- Closes a tracked robot's hull from below and carries its battery and electronics.
- Datum: hull's centreline, front wall's inner face, floor's underside. Places are (across, back), in mm.
- Side plates: 320 apart inside; M6 screws at 104, 274 and 444 back, 16.5 up.
- Rear wall: 548 back.
- Each side plate has an open pocket from 479 back to the rear wall, 29 to 60 up, through which mud could enter.
- Battery: 7 kg, 240 × 150, centred 424 back. Straps need M6 threads at (±137, 392) and (±137, 469); end stops at (±55, 331.5) and (±55, 516.5).
- Electronics: under 3 kg, on six 12 mm high M5 supports at (±98, 124), (±135, 234) and (±135, 300).
- Jolts of twice the weight.
- Everything above is fitted from the top.
- 20 a year.

One folded sheet can be floor, side fixing and mud guard together. I use 3 mm 5052 aluminium, which folds well and needs no paint here. If a strip only 150 mm wide carried the jolted battery, it would see 140 × 320 / 4 / 225 = 50 MPa.

The sheet is a channel 320 mm wide and 547.4 mm long, leaving 0.3 mm at each end wall for sealant. Its sides turn up 26 mm, enough for the screws 16.5 mm up. Over the last 80 mm they rise to 68 mm as tabs, which cover the pockets in the side plates.

Threads in 3 mm sheet would be short, so 8.7 mm holes take pressed-in M6 nuts, and six 7.1 mm holes take pressed-in M5 standoffs. Battery and electronics then go in from above with no nut to hold. All holes are laser-cut in the flat, before the two folds.

The model, in CadQuery:

```python
"""Floor. Its seams get a bead of polyurethane sealant, which is left out.

x = 0 is the hull's centreline, y = 0 lies 214 mm behind the front wall's inner face, and z = 0 is the floor's underside.
FLOOR_Z and FLOOR_SCREW_Z are heights above the ground.
"""

import cadquery as cq

SIDES = (1, -1)  # the near track (+x), then the far one
CLINCH_HOLE = {4: 5.4, 6: 8.7}
STANDOFF_HOLE = {3: 4.2, 5: 7.1}
HULL_X = 160
DECK_L = 710
SEAM = 0.3
TUBE = 30
FRAME_L = DECK_L - 10
RAIL_Y = (FRAME_L - TUBE) / 2
CROSS_Y = (-215, 115)
SHEET, WALL_T, FLOOR_Z = 3, 2, 70  # aluminium sheet, steel sheet
FRONT_WALL_Y, REAR_WALL_Y = CROSS_Y[0] + WALL_T / 2, RAIL_Y - WALL_T / 2  # their inner faces
FLOOR_FLANGE, FLOOR_SCREW_Z, FLOOR_SCREW_Y = 26, 86.5, (-110, 60, 230)
FLOOR_TAB_L, FLOOR_TAB_H, FLOOR_TAB_CORNER = 80, 68, 5  # the tab covers the side plate's pocket from inside
FLOOR_Y = (FRONT_WALL_Y + SEAM, REAR_WALL_Y - SEAM)
DECKPLATE_SCREWS = [(s * x, y) for x, y in ((135, 20), (135, 86), (98, -90)) for s in SIDES]
BATTERY = (240, 150, 130)
BATTERY_Y = 210
CHOCK_SCREW = (55, 17)
CHOCK_PLAY = 0.5
STRAP_T = SHEET
STRAP_SCREW = 14
STRAP_Y = (-32, 45)
STRAP_X = BATTERY[0] / 2 + STRAP_T + STRAP_SCREW


def around(centre, places):
    return [(centre[0] + x, centre[1] + y) for x, y in places]


def corners(x, y):
    return [(i * x, j * y) for i in (-1, 1) for j in (-1, 1)]


def channel(width, depth, t, length):
    """Sheet channel that lies on its back along y, with an inner radius of one thickness."""
    outer = (
        cq.Workplane("XY")
        .box(width, length, depth, centered=(True, False, False))
        .edges("|Y and <Z")
        .fillet(2 * t)
    )
    inner = (
        cq.Workplane("XY")
        .box(width - 2 * t, length, depth, centered=(True, False, False))
        .edges("|Y and <Z")
        .fillet(t)
        .translate((0, 0, t))
    )
    return outer.cut(inner)


STRAP_SCREWS = [(s * STRAP_X, BATTERY_Y + y) for y in STRAP_Y for s in SIDES]
CHOCK_Y = BATTERY[1] / 2 + CHOCK_PLAY
CHOCK_SCREWS = around((0, BATTERY_Y), corners(CHOCK_SCREW[0], CHOCK_Y + CHOCK_SCREW[1]))

part = channel(2 * HULL_X, FLOOR_FLANGE, SHEET, FLOOR_Y[1] - FLOOR_Y[0]).translate((0, FLOOR_Y[0], 0))

for x in (HULL_X - SHEET, -HULL_X):
    tab = (
        cq.Workplane("XY", origin=(x, FLOOR_Y[1] - FLOOR_TAB_L, FLOOR_FLANGE))
        .box(SHEET, FLOOR_TAB_L, FLOOR_TAB_H - FLOOR_FLANGE, centered=False)
        .edges("|X and >Z and <Y")
        .fillet(FLOOR_TAB_CORNER)
    )
    part = part.union(tab)

side_holes = (
    cq.Workplane("YZ")
    .pushPoints([(y, FLOOR_SCREW_Z - FLOOR_Z) for y in FLOOR_SCREW_Y])
    .circle(CLINCH_HOLE[6] / 2)
    .extrude(HULL_X + 1, both=True)
)
clinch_holes = (
    cq.Workplane("XY")
    .pushPoints(STRAP_SCREWS + CHOCK_SCREWS)
    .circle(CLINCH_HOLE[6] / 2)
    .extrude(2 * SHEET, both=True)
)
standoff_holes = (
    cq.Workplane("XY")
    .pushPoints(DECKPLATE_SCREWS)
    .circle(STANDOFF_HOLE[5] / 2)
    .extrude(2 * SHEET, both=True)
)

result = part.cut(side_holes).cut(clinch_holes).cut(standoff_holes)
```
